Please design the fixed body of a hanging camera head's pan axis. Heights are from its lower end.

- Two 6004 bearings (42 outside, 12 wide) sit with lower faces at 9 and 59. The lower outer ring carries the load downward; a 42 mm bore circlip holds the upper.
- The shaft passes out below, 30 mm across.
- A motor bracket, 9.5 thick with a 52 mm bore, fits round the foot. Its three M5 screws point inward at 4.5 up, at 0°, 90° and 270°.
- On top screws a cap, M56x1.5, with its roof at 113.5. A radial lock screw bears at 100.
- Under the cap hangs a plastic cup, 49.8 across and 16 deep below a 51.8 rim 2 thick. A 3 mm pin at 98, 270°, keys it.
- At 86 up are a GX12 socket (90°) and an M8 socket (135°), fitted from inside, keyed by flats, for 3 mm panels.

It carries 85 N hanging and 11 N·m tipping, indoors and out. We build 150 a year.

The bearings decide the piece. Both seats must be in line, so I turn them in one chucking from 6061 tube, working from the top. The lower bearing passes through the upper seat to reach its floor.

That floor is 9 mm thick with a 36 mm hole. It supports the outer ring and clears the shaft. Between the seats the bore opens to 53 mm, so only the seats need a fine finish, and the 58 mm body keeps a 2.5 mm wall there. The couple on the bearings is only 11 / 0.05 = 220 N.

The foot steps down to 51.96 mm for the bracket, with 8 mm of wall for the M5 threads. Above the circlip the bore is 50 mm for the cup, with a 52 mm recess for its rim.

The sockets need flat panels on a round wall. I mill spot faces, 21 and 19 mm across, which leave 3 mm between flange and nut and admit a socket wrench. D-shaped holes stop the sockets turning. A 53.6 mm neck below the thread takes the lock screw.

The model, in CadQuery:

```python
"""Pan housing."""

import math
import cadquery as cq

EDGE = 0.5
PLAY, LOOSE = 0.04, 0.2  # the first comes off the foot, the second is added to the sockets' holes
CLIP_PLAY = 0.1  # a circlip's groove is so much wider
PRESS = 0.02
PAN_BEARING = 20, 42, 12  # 6004-2RS
PAN_CLIP = 44.5, 1.75, 5.9, 4.1, 7.1  # DIN 472 42: groove, thickness, lug, width, gap
PAN_BEARING_SPAN = 50
HOUSING_D, HOUSING_H, HOUSING_BORE, HOUSING_CHAMBER, HOUSING_FLOOR, FLOOR_HOLE = 58, 113.5, 50, 53, 9, 36
SPIGOT_D = 52
BRACKET_T = 9.5
BRACKET_SCREWS, BRACKET_SCREW_Z = (0, 90, 270), 4.5
CAP_DEEP = 17
CAP_THREAD = 56
CAP_THREAD_L = 10
CAP_NECK = 53.6
CUP_H = 18
CUP_RIM = 2
CUP_RIM_D = 52
PIN_D = 3
CUP_PIN_Z = 2.5
SOCKET_Z = 86
SOCKET_PANEL = 3
INPUT_ANGLE = 90
OUTLET_ANGLE = 135
SOCKET_FLAT, SOCKET_HOLE_R = 0.5, 2.2  # a flat on each socket's thread keys it in a D-shaped hole
GX_THREAD = 12
GX_SPOT = 21
GX_FLANGE = 15
M8_THREAD = 10
M8_SPOT = 19
M8_FLANGE = 13
PAN_STACK = PAN_BEARING_SPAN + PAN_BEARING[2]


def polar(radius, angle, z=0):
    return cq.Vector(radius * math.cos(math.radians(angle)), radius * math.sin(math.radians(angle)), z)


def radial(radius, angle, z, x=None):
    """A plane whose normal points away from the axis."""
    return cq.Plane(polar(radius, angle, z), x or polar(1, angle + 90), polar(1, angle))


def drill(place, d, depth):
    return cq.Workplane(place).circle(d / 2).extrude(-depth)


def broken(rows):
    """A closed loop of rows of (diameter, z[, chamfer]) as points (radius, z)."""
    points, out = [cq.Vector(row[0] / 2, row[1], 0) for row in rows], []
    for k, row in enumerate(rows):
        if len(row) == 3:
            for j in (k - 1, (k + 1) % len(rows)):
                out.append(points[k] + (points[j] - points[k]).normalized() * row[2])
        else:
            out.append(points[k])
    return [(p.x, p.y) for p in out]


def socket_hole(place, thread):
    """The D-shaped hole of a panel socket, its flat toward -y."""
    r = (thread + LOOSE) / 2
    flat = SOCKET_FLAT - r
    # centre of the right corner's rounding, and where it meets the circle
    y = flat + SOCKET_HOLE_R
    x = math.sqrt((r - SOCKET_HOLE_R) ** 2 - y**2)
    end_x, end_y = x * r / (r - SOCKET_HOLE_R), y * r / (r - SOCKET_HOLE_R)
    return (
        cq.Workplane(place)
        .moveTo(-x, flat)
        .lineTo(x, flat)
        .tangentArcPoint((end_x, end_y), relative=False)
        .threePointArc((0, r), (-end_x, end_y))
        .tangentArcPoint((-x, flat), relative=False)
        .close()
        .extrude(SOCKET_PANEL)
    )


UPPER_SEAT = HOUSING_FLOOR + PAN_BEARING_SPAN
PAN_GROOVE_Z = HOUSING_FLOOR + PAN_STACK
PAN_GROOVE_TOP = PAN_GROOVE_Z + PAN_CLIP[1] + CLIP_PLAY
LOWER_MOUTH, UPPER_MOUTH = HOUSING_FLOOR + PAN_BEARING[2] + 1.5, PAN_GROOVE_TOP + 4
HOUSING_SHOULDER = HOUSING_H - CAP_DEEP - 0.5
HOUSING_OUTSIDE = [
    (SPIGOT_D - PLAY, 0, EDGE), (SPIGOT_D - PLAY, BRACKET_T), (HOUSING_D, BRACKET_T, EDGE), (HOUSING_D, HOUSING_SHOULDER, EDGE),
    (CAP_NECK, HOUSING_SHOULDER), (CAP_NECK, HOUSING_H - CAP_THREAD_L), (CAP_THREAD, HOUSING_H - CAP_THREAD_L), (CAP_THREAD, HOUSING_H, 1)]
HOUSING_INSIDE = [
    (FLOOR_HOLE, 0, EDGE), (FLOOR_HOLE, HOUSING_FLOOR), (PAN_BEARING[1], HOUSING_FLOOR), (PAN_BEARING[1], LOWER_MOUTH, EDGE),
    (HOUSING_CHAMBER, LOWER_MOUTH), (HOUSING_CHAMBER, UPPER_SEAT - 1), (PAN_BEARING[1], UPPER_SEAT - 1), (PAN_BEARING[1], PAN_GROOVE_Z),
    (PAN_CLIP[0], PAN_GROOVE_Z), (PAN_CLIP[0], PAN_GROOVE_TOP), (PAN_BEARING[1], PAN_GROOVE_TOP),
    (PAN_BEARING[1], UPPER_MOUTH, EDGE), (HOUSING_BORE, UPPER_MOUTH), (HOUSING_BORE, HOUSING_H - CUP_RIM),
    (CUP_RIM_D, HOUSING_H - CUP_RIM), (CUP_RIM_D, HOUSING_H)]
HOUSING_TAPS = [radial(SPIGOT_D / 2, angle, BRACKET_SCREW_Z) for angle in BRACKET_SCREWS]
HOUSING_PIN = radial(CAP_NECK / 2, 270, HOUSING_H - CUP_H + CUP_PIN_Z)
INPUT_R, OUTLET_R = (math.sqrt(HOUSING_BORE**2 - width**2) / 2 for width in (GX_FLANGE, M8_FLANGE))  # where the flanges bear on the bore
HOUSING_INPUT = radial(INPUT_R, INPUT_ANGLE, SOCKET_Z)
HOUSING_OUTLET = radial(OUTLET_R, OUTLET_ANGLE, SOCKET_Z, x=cq.Vector(0, 0, -1))
HOUSING_SOCKETS = [(HOUSING_INPUT, GX_THREAD, GX_SPOT), (HOUSING_OUTLET, M8_THREAD, M8_SPOT)]

housing = (
    cq.Workplane("XZ")
    .polyline(broken(HOUSING_OUTSIDE + HOUSING_INSIDE[::-1]))
    .close()
    .revolve(360, (0, 0, 0), (0, 1, 0))
)
for tap in HOUSING_TAPS:
    housing = housing.cut(drill(tap, 5, (SPIGOT_D - FLOOR_HOLE) / 2 + 1))
housing = housing.cut(drill(HOUSING_PIN, PIN_D - PRESS, 3))
for place, thread, spot in HOUSING_SOCKETS:
    housing = housing.cut(socket_hole(place, thread))
    housing = housing.cut(cq.Workplane(place).workplane(offset=SOCKET_PANEL).circle(spot / 2).extrude(SOCKET_PANEL))

result = housing
```
